In a drill press head, this part passes up to 12 N m from a belt pulley to a spindle that slides 60 mm through it. Take the underside of the lower bearing as zero. Two 6004 bearings (20 mm bore, 12 mm wide) with a 6 mm spacer fill 0 to 30 mm. The pulley stands on them up to 50 mm, with a 20.05 mm bore and, from 33 mm, two flats 18.25 mm apart. A left-hand M18 x 1.5 nut, 10 mm high, clamps the stack from above.

The spindle ends in four straight teeth, 11.8 mm across and 6.35 mm wide. Its top reaches 60 mm when up and only 0 when down. When it is up, its teeth run out at -24 mm, and a tube of 33 mm bore surrounds that region. Greased, up to 2,500 rpm; 5,000 a year.

With the spindle down, its top is level with the lower bearing, so the driving teeth have to hang below. I add a tail 20 mm long and 26 mm across. It clears the tube by 3.5 mm and stops 4 mm short of the teeth's run-out, and its upper face is the shoulder for the bearings.

The mouth is countersunk, so at least 18 mm stays fully engaged. It carries 12,000 / (4 × 4.1 × 1.76 × 18) = 23 MPa on the flanks, low enough for sliding under grease.

The part is turned from C45. The internal teeth are 34 mm long; above them the bore opens to 12.5 mm, so the broach cuts no more than needed and the spindle passes freely.

The bearing seat is ground to 20.01 mm for a light press. The pulley drives the sleeve by flats 18.2 mm apart. They stop at 46 mm, where a groove lets the M18 thread run out just below the nut.

CAD program (CadQuery, mm):

```python
"""Drive sleeve. z = 0 is the shoulder under the lower bearing; the splined tail hangs below it."""

import math
import cadquery as cq

PLAY = 0.05  # running fit, added to the hole round the tips of the spindle's teeth
SEAT_PRESS = 0.01
EDGE = 0.5
LEAD_IN = 1
RELIEF = {8: (6.3, 2.5), 10: (8, 2.5), 12: (9.8, 3), 18: (15.8, 3)}  # diameter, width
B6004 = (20, 42, 12)
SLEEVE_SHOULDER_D = 26
SPLINE_D = 11.8
SPLINE_W = 6.4
SLEEVE_TAIL, SLEEVE_SEAT, SLEEVE_FLATS, SLEEVE_FLAT_Z, SLEEVE_SPLINE_L, SLEEVE_BORE = 20, 50, 18.2, 32, 34, 12.5
PULLEY_NUT = (24, 10, 18, 1.5)  # across flats, height, left-hand thread, pitch
SIDES = (-1, 1)


def tan(angle):
    return math.tan(math.radians(angle))


def turned(points):
    """Revolves (radius, z) about z."""
    return cq.Workplane("XZ").polyline(points).close().revolve(360, (0, 0), (0, 1))


def relief(d, z):
    """The groove in which the thread above it runs out; z is its upper end."""
    floor, width = RELIEF[d]
    return turned([(floor / 2, z - width), (d / 2, z - width), (d / 2, z), (floor / 2, z)])


def spline(d, width, z, length):
    """Four straight-sided teeth."""
    plane = cq.Workplane("XY", origin=(0, 0, z))
    return (
        plane.rect(2 * d, width).extrude(length)
        .union(plane.rect(width, 2 * d).extrude(length))
        .intersect(plane.circle(d / 2).extrude(length))
    )


SLEEVE_SHOULDER, SLEEVE_END = SLEEVE_SEAT - RELIEF[PULLEY_NUT[2]][1] - 1, SLEEVE_SEAT + PULLEY_NUT[1]

seat, thread, tail = (B6004[0] + SEAT_PRESS) / 2, PULLEY_NUT[2] / 2, SLEEVE_SHOULDER_D / 2
bore, floor = SLEEVE_BORE / 2, SLEEVE_SPLINE_L - SLEEVE_TAIL

sleeve = turned([
    (0, bore - SLEEVE_TAIL),
    (bore, -SLEEVE_TAIL),
    (tail, -SLEEVE_TAIL),
    (tail, 0),
    (seat, 0),
    (seat, SLEEVE_SHOULDER - EDGE),
    (seat - EDGE, SLEEVE_SHOULDER),
    (thread, SLEEVE_SHOULDER),
    (thread, SLEEVE_END - LEAD_IN),
    (thread - LEAD_IN, SLEEVE_END),
    (bore, SLEEVE_END),
    (bore, floor),
    (0, floor - bore * tan(31)),
])
sleeve = sleeve.cut(relief(PULLEY_NUT[2], SLEEVE_SHOULDER + RELIEF[PULLEY_NUT[2]][1]))
sleeve = sleeve.cut(spline(SPLINE_D + 2 * PLAY, SPLINE_W, -SLEEVE_TAIL, SLEEVE_SPLINE_L))

# flats that the pulley drives
flats = (
    cq.Workplane("XY", origin=(0, 0, SLEEVE_FLAT_Z))
    .pushPoints([(0, side * (SLEEVE_FLATS / 2 + tail) / 2) for side in SIDES])
    .rect(2 * seat, tail - SLEEVE_FLATS / 2)
    .extrude(SLEEVE_SHOULDER - SLEEVE_FLAT_Z)
)
sleeve = sleeve.cut(flats)

result = sleeve
```
